Design the housing that carries a wafer slide's motor, belt and rail on a lift. In mm: x from its middle, y back from its front, z from its underside.

- Lift plate: x ±105, top z 56.5, back y 2; M4 threads x ±60, z 12.5 and 44.5.
- Size 23 motor in front: x 150, z 45.5.
- Gear pin inside, M4: x 125.5, z 45.5, with a 36 wheel.
- Idler plate, 16 high, front y 4: x -174 to -136.5, z 45.5, adjusts ±1.5; M3 threads x -170, -159.
- Rail 9x315, M3 every 20: centre y 13, seat z 76.
- Belt arm passes y 23; its clamp pad, top z 63.6, reaches forward to y 13.75.
- Anchor bracket in front: M4, x ±90, z 68.5.
- End plates, x ±182: M3, y/z 8/5, 22/5, 16/70.
- Slot sensors from below: x -151 and 137, y 20.5. From each, in x: board screws M2.5 at -7.5 and +8, socket pins at +15.
- Earth lead from below: M3, x -167.5, y 17.
- Spare M4 threads in front: x -150, z 21.9 and 69.1; x -98 and 107, z 69.1.

Rear cover: y 29.5. Belt pull 105 N. Keep it light. Cleanroom; 60 a year.

Motor, gear pin, idler and rail must stay in line on a part that is lifted, so one bar of 6061 aluminium, 364 x 29.5 x 77 mm, holds them all. It is milled and black anodised. The film insulates, so the earth lead's thread and a 10 mm spot around it are masked and stay bare. The motor's seat and the gear pin's thread come from one set-up, which fixes the gears' 24.5 mm centre distance.

A pocket open to the rear leaves a 6 mm front wall, a 4 mm floor and an 11 mm bar under the rail. It saves over 1.2 kg: 352 x 55 x 23.5 mm at 2.7 g/cm³, without its upper part. Its roof, at 65 mm, clears the gear wheel by 1.5 mm and the belt arm's clamp pad by 1.4 mm. The rail's bar is 22 mm deep, so the belt arm passes 1 mm behind it.

The rail lies against a 1 mm shoulder. A 2 mm recess takes the lift plate and leaves 4 mm of wall. The idler plate slides in a way 3 mm longer than itself, with slotted screw holes for tensioning. Windows in the floor admit the sensors.

CAD program (build123d, mm):

```python
"""Lower body."""

import math
from functools import cache
from typing import NamedTuple
from build123d import *

UP, DOWN = Vector(0, 0, 1), Vector(0, 0, -1)
FRONT, BACK = Vector(0, -1, 0), Vector(0, 1, 0)
LEFT, RIGHT = Vector(-1, 0, 0), Vector(1, 0, 0)
BOTH = (-1, 1)
CUT = Mode.SUBTRACT
CAP = "ISO4762"
PAN = "ISO7045"
SUNK = "ISO10642"
PITCH = {2: 0.4, 2.5: 0.45, 3: 0.5, 4: 0.7, 5: 0.8, 6: 1, 10: 1}
CLEARANCE = {2: 2.4, 2.5: 2.9, 3: 3.4, 4: 4.5, 5: 5.5, 6: 6.6}
COUNTERBORE = {3: 6, 4: 8, 5: 9.5, 6: 11}
WASHER = {3: (3.2, 7, 0.5), 4: (4.3, 9, 0.8), 5: (5.3, 10, 1), 6: (6.4, 12, 1.6)}
BEARING = {685: (5, 6.9, 11, 5), 625: (5, 8.5, 16, 5)}  # bore, inner ring, outside, width
RAIL_W = 9
RAIL_PITCH = 20
RAIL_SEAT = 3
GUIDE_H = 10
SHOULDER = 1  # the milled edge that each rail lies against
MOTOR_SQUARE = 47.14
MOTOR_SEAT = 38.15
BOARD_T = 1.6
COVER_T = 1.5
STUD_SHORT = 0.2
MILLED_R = {8: 4.5, 12: 6.5}  # inside corners, by cutter


class Screws(NamedTuple):
    """A set of like screws. seats: where heads or washers bear; out: the way the heads face; grip: from there to the tapped piece."""

    kind: str
    m: float
    length: float
    out: Vector
    seats: list
    grip: float
    washer: bool = False

    @property
    def lift(self):
        return WASHER[self.m][2] if self.washer else 0


def facing(way, points):
    """A place at each point, with its z along way."""
    return [Location(Plane(Vector(p), x_dir=BACK if abs(way.X) > 0.99 else RIGHT - way * way.X, z_dir=way)) for p in points]


def moved(points, by):
    return [Vector(p) + by for p in points]


def spot(place, *point):
    return (place * Pos(*point)).position


def rail_holes(count):
    return [RAIL_PITCH * (k - (count - 1) / 2) for k in range(count)]


def rail_screws(rails, count, out):
    return Screws(CAP, 3, 8, out, [spot(rail, x, 0, RAIL_SEAT) for rail in rails for x in rail_holes(count)], RAIL_SEAT)


PAD_Z = 32
CHANNEL_AT = Vector(0, -15, PAD_Z)
CAM_STROKE = 30
BAR_T = 6
LIFT_PLATE_AT, LIFT_PLATE = Vector(0, CHANNEL_AT.Y + BAR_T + GUIDE_H, 52), (210, 6, 106)
SOLE_AT = Vector(44, 32.5, PAD_Z)
SOLE_T = 8
TABLE_AT = SOLE_AT + (-CAM_STROKE / 2, 0, SOLE_T + GUIDE_H)
TABLE_T = 6
CAM_AT = TABLE_AT + UP * TABLE_T
CAM_LOW = 8
ROLLER_R = BEARING[625][2] / 2
ROLLER_AT = Vector(SOLE_AT.X, SOLE_AT.Y, CAM_AT.Z + CAM_LOW + ROLLER_R)
ROLLER_PIN_AT = Vector(ROLLER_AT.X, LIFT_PLATE_AT.Y + LIFT_PLATE[1], ROLLER_AT.Z)
LOWER_AT = Vector(0, 5, 101.5)
LOWER_L = 374
LOWER_W = 31
BODY_H, BODY_WALL, BODY_FLOOR, BODY_ROOM_H, BODY_STEP_Z, BODY_TOP_W, END_T = 77, 6, 4, 65, 59, 22, 5
BODY_L, BODY_W = LOWER_L - 2 * END_T, LOWER_W - COVER_T
INSIDE_Y, PLATE_RECESS, PIN_ROOM = LOWER_AT.Y + BODY_WALL, ROLLER_PIN_AT.Y - LOWER_AT.Y, 3
BODY_SCREWS = Screws(CAP, 4, 10, BACK, [(60 * s, INSIDE_Y, z) for s in BOTH for z in (114, 146)], INSIDE_Y - ROLLER_PIN_AT.Y)
END_PLATE_HOLES = [(8, 5), (22, 5), (16, 70)]
END_PLATE_SCREWS = [Screws(CAP, 3, 6, RIGHT * s, moved([(s * (BODY_L / 2 + 1.8), y, z) for y, z in END_PLATE_HOLES], LOWER_AT), 1.8) for s in BOTH]
MOTOR_AT = Vector(150, LOWER_AT.Y, 147)
MOTOR_FLANGE = 5
MOTOR_SCREWS = Screws(CAP, 4, 10, FRONT, moved([(i * MOTOR_SQUARE / 2, -MOTOR_FLANGE, j * MOTOR_SQUARE / 2) for i in BOTH for j in BOTH], MOTOR_AT), MOTOR_FLANGE)
SPARE_BODY_HOLES = [(x, LOWER_AT.Y, MOTOR_AT.Z + s * MOTOR_SQUARE / 2) for x, s in ((-MOTOR_AT.X, -1), (-MOTOR_AT.X, 1), (-98, 1), (107, 1))]
MODULE = 0.5
PINION_TEETH = 28
WHEEL_TEETH = 70
IDLER_PLATE_XS, IDLER_PLATE_H, IDLER_PLATE_T, IDLER_SUNK, IDLER_PLAY = (-29.5, 8), 16, 6, 2, 0.2
IDLER_COLLAR = 2
GEAR_PIN = (BODY_WALL - STUD_SHORT, IDLER_PLATE_T - IDLER_SUNK + IDLER_COLLAR)
DRIVE_AT = Vector(MOTOR_AT.X - MODULE * (PINION_TEETH + WHEEL_TEETH) / 2, INSIDE_Y + GEAR_PIN[1], MOTOR_AT.Z)
SLIDE_SPAN = 270  # a belt of 600
IDLER_AT = DRIVE_AT + LEFT * SLIDE_SPAN
GEAR_PIN_AT, IDLER_PLATE_AT = Vector(DRIVE_AT.X, INSIDE_Y, DRIVE_AT.Z), Vector(IDLER_AT.X, INSIDE_Y - IDLER_SUNK, IDLER_AT.Z)
IDLER_SCREWS = Screws(CAP, 3, 10, FRONT, [(x, LOWER_AT.Y, MOTOR_AT.Z) for x in (-170, -159)], BODY_WALL - IDLER_SUNK, True)
TENSION = 1.5  # an idler's adjustment each way
SLIDE_HOLES, SLIDE_RAIL = 16, Location(LOWER_AT + (0, 13, BODY_H - SHOULDER))
SLIDE_RAIL_SCREWS = rail_screws([SLIDE_RAIL], SLIDE_HOLES, UP)
SLOT_BOARD_HOLES = (-12.5, 3)
SLOT_X = -5
SLOT_SOCKET_X = 10
SLOT_WINDOW, PIN_WINDOW = (9, 16), (6, 12)  # in the lower body's floor: for a slot sensor, and for its socket's pins
SLIDE_SENSOR_Y = 25.5
SLIDE_SPACER = 1  # nylon, keeps the slide boards' copper off the earthed body
SLIDE_BOARDS = [Location((x, SLIDE_SENSOR_Y, LOWER_AT.Z - SLIDE_SPACER), (180, 0, 0)) for x in (-146, 142)]
SLIDE_BOARD_SCREWS = Screws(PAN, 2.5, 6, DOWN, [spot(b, x, 0, BOARD_T) for b in SLIDE_BOARDS for x in SLOT_BOARD_HOLES], BOARD_T + SLIDE_SPACER)
BRACKET_T = 5
BRACKET_SCREWS = Screws(CAP, 4, 12, FRONT, [(90 * s, LOWER_AT.Y - BRACKET_T, 170) for s in BOTH], BRACKET_T, True)
RING_T = 0.8
BOND_SCREW = Screws(PAN, 3, 5, DOWN, [Vector(-167.5, 22, LOWER_AT.Z - RING_T)], RING_T)


def span(size, middle=0):
    return middle - size / 2, middle + size / 2


def disc(d, z0, z1, mode=Mode.ADD):
    with Locations((0, 0, (z0 + z1) / 2)):
        Cylinder(d / 2, abs(z1 - z0), mode=mode)


def outline(corners, plane=Plane.XY):
    """A sketch through corners (u, v) or (u, v, radius)."""
    clockwise = sum(a[0] * b[1] - a[1] * b[0] for a, b in zip(corners, corners[1:] + corners[:1])) < 0
    with BuildSketch(plane) as sketch:
        Polygon(*[c[:2] for c in (corners[::-1] if clockwise else corners)], align=None)
        for u, v, radius in (c for c in corners if len(c) > 2):
            fillet(sketch.vertices().sort_by_distance((u, v, 0))[0], radius)
    return sketch.sketch


def rounded(us, vs, radius):
    return [(us[0], vs[0], radius), (us[1], vs[0], radius), (us[1], vs[1], radius), (us[0], vs[1], radius)]


def along_x(corners, xs, mode=Mode.ADD):
    extrude(outline(corners, Plane.YZ.offset(min(xs))), abs(xs[1] - xs[0]), dir=RIGHT, mode=mode)


def along_y(corners, ys, mode=Mode.ADD):
    extrude(outline(corners, Plane.XZ.offset(-min(ys))), abs(ys[1] - ys[0]), dir=BACK, mode=mode)


def along_z(corners, zs, mode=Mode.ADD):
    extrude(outline(corners, Plane.XY.offset(min(zs))), abs(zs[1] - zs[0]), dir=UP, mode=mode)


def turned(profile, mode=Mode.ADD):
    revolve(outline(profile, Plane.XZ), Axis.Z, mode=mode)


@cache
def drill_shape(d, depth):
    with BuildPart() as tool:
        turned([(0, 0), (d / 2, 0), (d / 2, -depth), (0, -depth - 0.3 * d)])
    return tool.part


def bore(way, points, d, depth):
    """Flat-bottomed or through holes, from a face that looks along way."""
    with Locations(*facing(way, points)):
        disc(d, -depth, 0, CUT)


def drill(way, points, d, depth):
    with Locations(*facing(way, points)):
        add(drill_shape(d, depth), mode=CUT)


def tap(way, points, m, depth, through=False):
    bore(way, points, m, depth)
    if not through:
        drill(way, points, m - PITCH[m], depth + 2 * PITCH[m])


def slot(way, points, width, travel, depth):
    """Slots along x."""
    with BuildSketch(*[Plane(place) for place in facing(way, points)]) as sketch:
        SlotCenterToCenter(travel, width)
    extrude(sketch.sketch, depth, dir=-way, mode=CUT)


def pass_screws(screws, origin, sunk=0):
    """Clearance holes for a set of screws, counterbored up from their seats by sunk."""
    seats = moved(screws.seats, -origin)
    bore(screws.out, seats, CLEARANCE[screws.m], screws.grip)
    if sunk:
        bore(-screws.out, seats, COUNTERBORE[screws.m], sunk)
    if screws.kind == SUNK:
        drill_point = Align.CENTER, Align.CENTER, Align.MAX
        with Locations(*facing(screws.out, seats)):
            Cone(screws.m / 2, 1.12 * screws.m, 0.62 * screws.m, align=drill_point, mode=CUT)


def take_screws(screws, origin, through=0):
    """Tapped holes for a set of screws: blind, or through a wall that thick."""
    depth = through or math.ceil(2 * (screws.length - screws.lift - screws.grip + 1.5 * PITCH[screws.m])) / 2
    tap(screws.out, moved(screws.seats, -origin - screws.out * screws.grip), screws.m, depth, bool(through))


seat, rail_y = BODY_H - SHOULDER, SLIDE_RAIL.position.Y - LOWER_AT.Y
plate_top, idler = LIFT_PLATE_AT.Z + LIFT_PLATE[2] - LOWER_AT.Z, IDLER_PLATE_AT - LOWER_AT
idler_way = [idler.X + x + s * TENSION for s, x in zip(BOTH, IDLER_PLATE_XS)]
with BuildPart() as body:
    along_x([(0, 0), (BODY_W, 0), (BODY_W, BODY_STEP_Z), (BODY_TOP_W, BODY_STEP_Z), (BODY_TOP_W, seat),
             (rail_y - RAIL_W / 2, seat), (rail_y - RAIL_W / 2, BODY_H), (0, BODY_H)], span(BODY_L))
    along_y(rounded(span(BODY_L - 2 * BODY_WALL), (BODY_FLOOR, BODY_ROOM_H), MILLED_R[12]), (BODY_WALL, BODY_W), CUT)
    along_y(rounded(span(LIFT_PLATE[0] + 1), (-10, plate_top), MILLED_R[8]), (0, PLATE_RECESS), CUT)
    along_y(rounded(idler_way, span(IDLER_PLATE_H + IDLER_PLAY, idler.Z), MILLED_R[8]), (idler.Y, BODY_WALL), CUT)
    pass_screws(BODY_SCREWS, LOWER_AT)
    bore(FRONT, [MOTOR_AT - LOWER_AT], MOTOR_SEAT, BODY_WALL)  # NEMA 23 seat
    take_screws(MOTOR_SCREWS, LOWER_AT)
    tap(FRONT, moved(SPARE_BODY_HOLES, -LOWER_AT), 4, BODY_WALL)
    tap(BACK, [GEAR_PIN_AT - LOWER_AT], 4, BODY_WALL, True)
    slot(FRONT, moved(IDLER_SCREWS.seats, -LOWER_AT), CLEARANCE[3], 2 * TENSION, BODY_WALL)
    for screws in (SLIDE_RAIL_SCREWS, BRACKET_SCREWS, *END_PLATE_SCREWS):
        take_screws(screws, LOWER_AT)
    for screws in (SLIDE_BOARD_SCREWS, BOND_SCREW):
        take_screws(screws, LOWER_AT, BODY_FLOOR)
    for x, y, _ in (board.position - LOWER_AT for board in SLIDE_BOARDS):
        for (length, width), off, depth in ((SLOT_WINDOW, SLOT_X, BODY_FLOOR), (PIN_WINDOW, SLOT_SOCKET_X, PIN_ROOM)):
            along_z(rounded(span(length, x + off), (y - width / 2, BODY_W + 3), 2), (0, depth), CUT)

result = body.part
```
